Background: a white toy robot has metallic blue accents. One is a raised oval on the outside of each forearm, made separately so that the arm itself needs no paint.

Requirements, from the centre of the seat:
- Seat: a flat oval on the arm, 15 mm long and 10.4 mm wide, to be covered completely.
- A hole of 3.1 mm in the middle of the seat, square to it, locates the piece. There is free room behind it.
- It must stay on when a child picks at it and when the toy falls from 850 mm.
- No sharp edges.
- It fits left and right arms alike. 400,000 a year.

The outline follows the seat: 15 by 10.4 mm. On it stands a low dome 3.4 mm high, which gives fingers little to pull on. An upright land of 0.6 mm runs round the rim. It avoids a feather edge and gives the mould a place for its gate.

ABS is chosen because it moulds cheaply, takes paint well and can be glued to the arm. A solid dome would sink as it cools, and metallic paint would show every dip, so it is hollow with a wall of 1.2 mm at the crown.

A peg grows from the inside of the crown and reaches 2 mm below the seat. At 2.94 mm at its tip it enters the 3.1 mm hole easily, centres the oval and adds area for the glue. Its tip has a 0.3 mm chamfer.

A solid peg would be 3 mm thick where it meets the 1.2 mm crown, so the middle of the dome would sink and the paint would show it. The peg therefore has a blind bore, 1.8 mm wide at its tip and 4.2 mm deep, to the inside of the crown. With draft, this leaves a wall of 0.57 mm at the tip and 0.66 mm at the crown. That is 55% of the crown's thickness, within the usual limit of about 60% for a wall behind a visible face; a bore of 1.6 mm would leave 0.76 mm, or 63%.

The shape is symmetrical both ways, so there is no left or right piece and no wrong way round.

The model, in FreeCAD:

```python
"""Forearm cap."""

import math
import FreeCAD as App
import Part
from FreeCAD import Vector

FAR = 45  # a height well above the dome
DOME_LAND = 0.6
FOREARM_CAP = (15, 10.4, 3.4)


def tan(degrees):
    return math.tan(math.radians(degrees))


def tube(w0, w1, d, hole):
    """A round sleeve that thickens from w0 to w1."""
    long = w1 - w0
    lean = long * tan(0.6)
    base = Vector(0, 0, w0)
    return Part.makeCone(d / 2, d / 2 + lean, long, base).cut(Part.makeCone(hole / 2, hole / 2 - lean, long, base))


def dome(long, wide, high, inset=0):
    """A low dome on the XY plane, with an upright land at its rim."""
    r, rise = wide / 2, high - DOME_LAND
    ball = (r * r + rise * rise) / (2 * rise)
    sphere = Part.makeSphere(ball - inset)
    # poles to the sides and seam underneath, clear of the crown
    sphere.Placement = App.Placement(Vector(0, 0, high - ball), App.Rotation(Vector(0, 1, 0), 90))
    cap = sphere.common(Part.makeCylinder(r - inset, FAR + 0.2 * inset, Vector(0, 0, -0.2 * inset)))
    stretch = App.Matrix()
    stretch.scale(1, long / wide, 1)
    return cap.transformGeometry(stretch)


def cap(size, peg, long, hole):
    """A hollow dome with a peg that is glued into the shell."""
    d = peg - 0.06
    piece = dome(*size).cut(dome(*size, 1.2))
    piece = piece.fuse(tube(-long, size[2] - 1.2, d, hole)).removeSplitter()
    rim = [e for e in piece.Edges
           if isinstance(e.Curve, Part.Circle)
           and abs(e.CenterOfMass.z + long) < 1e-4
           and abs(e.Curve.Radius - d / 2) < 1e-4]
    return piece.makeChamfer(0.3, rim)


result = cap(FOREARM_CAP, 3, 2, hole=1.8)  # bored, or the crown would sink over the peg
Part.show(result)
```
